Design the stiffener for a rubber shaft seal, 400,000 a year. The rubber is cured onto it, and the two go into the end of a steel sleeve together.
- Seat: the flat outer face of a split steel ring, 20.5 mm inside and 24.5 mm outside diameter.
- Surrounding bore: 23.7 mm. From the seat to the sleeve's end face is 3.05 mm, which the rubber and its lip share.
- The rubber's outer bead is 24.8 mm across when free and snaps into a 24.4 mm groove. It needs a firm backing that squeezes it by roughly 15%.
- The rubber's lip wipes a 16 mm sliding shaft and must be free to flex.
- The stiffener sees the press-in force, grease, and up to 100 N endwise if a shaft catches on the seal.

Nothing here needs high strength or hardness, so a flat washer of DC01 strip is enough. One compound die pierces and blanks it. Tumbling removes the burrs, and phosphating gives the rubber a surface to bond to.

The bead sets the outside diameter. At 22.2 mm there is (24.8 - 22.2)/2 = 1.3 mm of rubber outside the steel, and the groove squeezes it by 0.2 mm, or 15%. The ring also overlaps its seat by 0.85 mm a side, so it stops squarely when pressed home.

The 19 mm bore stays 1.5 mm from the shaft all round and leaves the inner rubber unsupported, so the lip can bend. The remaining rim is 1.6 mm wide. With 1 mm strip that is 1.6 thicknesses, enough to blank cleanly, and it leaves about 2 mm of the depth for rubber.

CAD program (CadQuery, mm):

```python
"""End ring."""

import cadquery as cq

RING_D, RING_BORE, RING_T = 22.2, 19, 1

result = (
    cq.Workplane("XY")
    .circle(RING_D / 2)
    .circle(RING_BORE / 2)
    .extrude(RING_T)
)
```
